A benchtop laboratory chiller needs a removable cover for its left side that also forms the narrow column left of its front grille. Datum: x from the cabinet's mid-plane, y back from the front, z up from the bench.

- Outer face at x = -140; front at y = 0, rear at y = 385.
- Base pan: underside at z = 41.2, edge at x = -138.5, M4 nut at (-128, 95).
- Front frame: top flange at z = 458.8, M4 nut at (-128, 58). Its upright cheek has its outer face at x = -120.2 and its front edge at y = 11.
- Rear panel: outer face at y = 383.8, edge at x = -137.5, M4 nuts at x = -131, z = 90.5 and 410.5.
- The lid's lower edge is at z = 461. It hides the cover's upper screw, so the lid comes off first.
- The chiller runs on 115 V mains, so the cover must be earthed: an M4 x 10 weld stud on its inner face, at y = 100, z = 420, takes the earth lead's tab.
- It bears only hands and knocks, and is wiped with a damp cloth.
- 1,500 a year.

The cover has to close the side, finish the front edge and come off with four screws. I make it from one piece of 1.21 mm DC01 steel, laser cut, bent five times and powder coated. The earth stud is welded on before coating and masked, so that its thread and flange stay bare; the program draws the sheet without it.

The front bends in by 20 to form the column, then back by 10.5. That return ends 0.5 before the frame's cheek, so no raw edge shows, and it stiffens the column. At the rear a 14 mm lap covers the rear panel's edge and takes two screws.

Top and bottom have 8 mm flanges. The nuts lie 12 from the outer face, out of their reach, so each flange has one ear, 20 wide, that runs 19 in. The panel spans z = 40 to 460: its lower flange goes under the base, the upper one on the frame, and 1 mm stays free under the lid. The holes are 4.5 for M4. Reliefs at the corners keep the bends from tearing into each other.

The part in build123d (millimetres):

```python
"""Left side."""

from collections import namedtuple
from build123d import *

X, Y, Z = Vector(1, 0, 0), Vector(0, 1, 0), Vector(0, 0, 1)
CUT = Mode.SUBTRACT
LEFT, RIGHT = -1, 1
HAND = {LEFT: "Left", RIGHT: "Right"}
T, BASE_T = 1.21, 1.9  # 18 and 14 gauge
RELIEF = 2 * T + 0.5
HALF = 140
DEPTH = 385
BOTTOM = 40
SIDE_TOP = 460
COLUMN = {LEFT: -120, RIGHT: 88}  # inner edges of the front columns
COLUMN_RETURN, REAR_LAP = 10.5, 14
HEM, EAR = 8, 19  # flanges at a side's top and bottom, and their ears
REAR_Y = DEPTH - T
REAR_TOP = 492
BASE_Z = BOTTOM + T
FLOOR = BASE_Z + BASE_T
SHELF_Z = 270
RAIL_Y = 45
GAUGE_X = 124.5
SLOT_Z, SLOT = 366.5, (9, 91)
REAR_FIX_X = 131
TANK_X = {LEFT: -108, RIGHT: 72}
LEGS_Y = (235, 340)
PUMP_X = -70
PUMP_FOOT_Y = 86
FINS = 83
FIN = 0.15
FIN_PITCH = 2.54
FIN_X = -97
FIN_Z = 156
PLATE_COLLAR = 1.8
PACK = {LEFT: FIN_X, RIGHT: FIN_X + (FINS - 1) * FIN_PITCH + FIN}
PLATE_X = {LEFT: PACK[LEFT] - T, RIGHT: PACK[RIGHT] + PLATE_COLLAR + T}  # the end plates' outer faces
LINE_X = -126
SHROUD_Y = 298
FAN_X = 7
FAN_HOLES = 176
FAN_FLANGE = 4
TERMINALS = ((71, 117), (98, 153), (95, 150))
DRIER_CLIP = 1.2
ACCUMULATOR_AT = (103, 203)
TEE_AT = Vector(LINE_X, 172, 225)
BYPASS_FOOT = 1.5
POWER_AT = (34, 112)
SPLASH_X = -27
SPLASH_TOP = 375
SPLASH_FOOT = 20
DRY_X, LEDGE_X = SPLASH_X + T, SPLASH_X - SPLASH_FOOT / 2
BUSH_HOLE = 18
BUSHES = {"compressor": ("Shelf-1", Vector(110, 102, SHELF_Z), Z), "pressure": ("Shelf-1", Vector(-118, 128, SHELF_Z), Z),
          "fan": ("Shelf-1", Vector(110, 272, SHELF_Z), Z), "wall": ("Splash wall-1", Vector(DRY_X, 78, 332), X)}
Earth = namedtuple("Earth", "holder point way leads")
PRESSED_EARTHS = {"inlet": Earth("Shelf-1", Vector(114, 325, SHELF_Z), Z, [-Y]),
                  "rear bond": Earth("Shelf-1", Vector(122, 350, SHELF_Z), Z, [Y - X, -Y + X / 8]),
                  "motors": Earth("Shelf-1", Vector(104, 146, SHELF_Z), Z, [-Y, X + Y / 2]),
                  "rear": Earth("Rear panel-1", Vector(REAR_FIX_X, REAR_Y - T, 302), -Y, [-X - Z / 3]),  # the side's lap hides its head
                  "lid bond": Earth("Rear panel-1", Vector(110, REAR_Y - 10, REAR_TOP - T), -Z, [-X]),
                  "front": Earth("Left rail-1", Vector(-128, RAIL_Y + T, 360), Y, [-Z]),
                  "front bond": Earth("Shelf-1", Vector(-125, 88, SHELF_Z), Z, [-Y - X / 3, -Y + X / 6])}
Seat = namedtuple("Seat", "holder point up along bundle")
SADDLE_HOLE = 4.8
TRUNK_X = 128
TIE_MOUNTS = {
    **{f"mains {k}": Seat("Shelf-1", (TRUNK_X, y, SHELF_Z), Z, Y, d) for k, (y, d) in enumerate([(285, 7), (235, 8), (182, 8), (105, 7)], 1)},
    "mains 5": Seat("Shelf-1", (95, 56, SHELF_Z), Z, X, 7.5),
    **{f"rail {k}": Seat("Right rail-1", (118, RAIL_Y + T, z), Y, Z, 7.5) for k, z in enumerate((205, 135), 1)},
    "cord": Seat("Compressor-1", (100, 106, TERMINALS[2][0] + T), Z, Y, 7.5),
    "left": Seat("Shelf-1", (-117, 102, SHELF_Z), Z, Y, 5),
    "loads": Seat("Splash wall-1", (DRY_X, 115, 332), X, Y, 4), "link": Seat("Splash wall-1", (DRY_X, 85, 358), X, Y, 4),
    "data 1": Seat("Shelf-1", (89, 260, SHELF_Z), Z, Y, 4.5), "data 2": Seat("Shelf-1", (45, 172, SHELF_Z), Z, X, 4.5),
    "data 3": Seat("Splash wall-1", (DRY_X, 172, 335), X, Z, 4.5),
    **{f"ledge {k}": Seat("Splash wall-1", (LEDGE_X, y, SPLASH_TOP + T), Z, Y, d) for k, (y, d) in enumerate([(150, 4), (105, 6.5)], 1)},
}


def corners(size, at=(0, 0)):
    return [(at[0] + i * size[0] / 2, at[1] + j * size[1] / 2) for i in (-1, 1) for j in (-1, 1)]


Fixing = namedtuple("Fixing", "nut_in holds points way grip")
FIX_X = 128
TOP_FIX_Y = 58
BOTTOM_FIX_Y = 95
CLINCH = 5.4
CLEAR = 4.5
RAIL_FIX_X = 124  # the heads clear the sides' flanges
SHROUD_FIX = [(x, SHROUD_Y + 13) for x in (-60, 50)]
FIXINGS = {
    "lid": Fixing("Rear panel-1", "Lid-1", [(x, REAR_Y, 467) for x in (-117, 117)], Y, T),
    "rear": Fixing("Rear panel-1", "Base-1", [(x, REAR_Y - 10, FLOOR) for x in (-60, 60)], -Z, BASE_T),
    "shroud": Fixing("Shroud-1", "Base-1", [(*p, FLOOR) for p in SHROUD_FIX], -Z, BASE_T),
    "shelf": Fixing("Shroud-1", "Shelf-1", [(*p, SHELF_Z - T) for p in SHROUD_FIX], Z, T),
    "fan": Fixing("Shroud-1", "Fan frame-1", [(x, SHROUD_Y, z) for x, z in corners((FAN_HOLES, FAN_HOLES), (FAN_X, FIN_Z))], -Y, FAN_FLANGE),
    "pump": Fixing("Shelf-1", "Pump-1", [(*p, SHELF_Z) for p in corners((68, 22), (PUMP_X, PUMP_FOOT_Y))], Z, 3),
    "bypass": Fixing("Shelf-1", "Bypass valve-1", [(LINE_X, TEE_AT.Y - 20, SHELF_Z)], Z, BYPASS_FOOT),
    "splash": Fixing("Shelf-1", "Splash wall-1", [(SPLASH_X + 12, POWER_AT[1] + y, SHELF_Z) for y in (-24, 24)], Z, T),
    "accumulator": Fixing("Accumulator-1", "Shelf-1", [(ACCUMULATOR_AT[0] + x, ACCUMULATOR_AT[1] - 38, SHELF_Z - T) for x in (-9, 9)], Z, T),
    "drier": Fixing("End plate-1", "Shroud-1", [(PLATE_X[LEFT], SHROUD_Y + 14, FIN_Z)], -X, T + 2 * DRIER_CLIP),
}
for s, hand in HAND.items():
    FIXINGS |= {
        f"{hand} rail foot": Fixing(f"{hand} rail-1", "Base-1", [(s * RAIL_FIX_X, TOP_FIX_Y, FLOOR)], -Z, BASE_T),
        f"{hand} rail shelf": Fixing("Shelf-1", f"{hand} rail-1", [(s * FIX_X, RAIL_Y + T, SHELF_Z + 11)], -Y, T),
        f"{hand} side top": Fixing(f"{hand} rail-1", f"{hand} side-1", [(s * FIX_X, TOP_FIX_Y, SIDE_TOP - T)], Z, T),
        f"{hand} side foot": Fixing("Base-1", f"{hand} side-1", [(s * FIX_X, BOTTOM_FIX_Y, BASE_Z)], -Z, T),
        f"{hand} side rear": Fixing("Rear panel-1", f"{hand} side-1", [(s * REAR_FIX_X, REAR_Y, z) for z in (90.5, 410.5)], Y, T),
        f"{hand} tank": Fixing("Shelf-1", f"{hand} tank end-1", [(TANK_X[s] + s * 16, y, SHELF_Z) for y in LEGS_Y], Z, T),
        f"{hand} end plate": Fixing(f"End plate-{1 + (s > 0)}", "Shroud-1", [(PLATE_X[s], SHROUD_Y + 14, FIN_Z + z) for z in (-70, 70)], X * s, T),
    }


def facing(point, way):
    return Plane(point, z_dir=way).location


def block(xs, ys, zs, mode=Mode.ADD):
    with Locations((min(xs), min(ys), min(zs))):
        Box(*(max(span) - min(span) for span in (xs, ys, zs)), align=Align.MIN, mode=mode)


def rod(point, way, d, length, mode=Mode.ADD):
    with Locations(facing(point, way)):
        Cylinder(d / 2, length, align=(Align.CENTER, Align.CENTER, Align.MIN), mode=mode)


def hole(point, way, d, reach=2.5):
    rod(Vector(point) - way * reach, way, d, 2 * reach, CUT)


def fixing_holes(copy):
    for fixing in FIXINGS.values():
        if copy in (fixing.nut_in, fixing.holds):
            for point in fixing.points:
                hole(point, fixing.way, CLINCH if copy == fixing.nut_in else CLEAR, fixing.grip + 1)
    for sites, d in ((PRESSED_EARTHS, 4), (BUSHES, BUSH_HOLE), (TIE_MOUNTS, SADDLE_HOLE)):
        for holder, point, way, *_ in sites.values():
            if holder == copy:
                hole(point, way, d)


def pad(size, height, radius=0, at=(0, 0), plane=Plane.XY):
    with BuildPart() as part:
        with BuildSketch(plane), Locations(at):
            RectangleRounded(*size, radius) if radius else Rectangle(*size)
        extrude(amount=height)
    return part.part


def folded(plane, line, span, t=T):
    """Sheet folded along a line of points and drawn out over span; the metal lies left of the line."""
    points = [Vector(p) for p in line]
    lefts = [Z.cross(b - a).normalized() for a, b in zip(points, points[1:])]
    pairs = list(zip(lefts[:1] + lefts, lefts + lefts[-1:]))
    back = [p + (a + b) * t / (1 + a.dot(b)) for p, (a, b) in zip(points, pairs)]
    with BuildPart() as part:
        with BuildSketch(plane.offset(min(span))) as section:
            Polygon(*points, *back[::-1], align=None)
            for p, q, (a, b) in list(zip(points, back, pairs))[1:-1]:
                outer, inner = (p, q) if a.cross(b).Z > 0 else (q, p)
                fillet(section.vertices().sort_by_distance(outer)[0], 2 * t)
                fillet(section.vertices().sort_by_distance(inner)[0], t)
        extrude(amount=max(span) - min(span), dir=plane.z_dir)
    return part.part


def across(line, ys, t=T):
    return folded(Plane.XZ, line, [-y for y in ys], t)


def handed(side, line):
    """A line that is drawn for the right side, for either."""
    return line if side == RIGHT else line[::-1]


side = LEFT

x, edge = side * HALF, COLUMN[side]
column = [(edge, COLUMN_RETURN), (edge, 0)]
with BuildPart() as panel:
    add(folded(Plane.XY, handed(side, [*column, (x, 0), (x, DEPTH), (x - side * REAR_LAP, DEPTH)]), (BOTTOM + RELIEF, SIDE_TOP - RELIEF)))
    add(folded(Plane.XY, handed(side, [*column, (x - side * 2 * T, 0)]), (BOTTOM, SIDE_TOP)))
    add(across(handed(side, [(x - side * HEM, BOTTOM), (x, BOTTOM), (x, SIDE_TOP), (x - side * HEM, SIDE_TOP)]), (RELIEF, DEPTH - RELIEF)))
    for y, z in ((BOTTOM_FIX_Y, BOTTOM), (TOP_FIX_Y, SIDE_TOP - T)):
        block((x - side * HEM, x - side * EAR), (y - 10, y + 10), (z, z + T))
    if side == RIGHT:
        add(pad(SLOT, -T, 0.6, (GAUGE_X, SLOT_Z), Plane.XZ), mode=CUT)
    fixing_holes(f"{HAND[side]} side-1")

result = panel.part
```
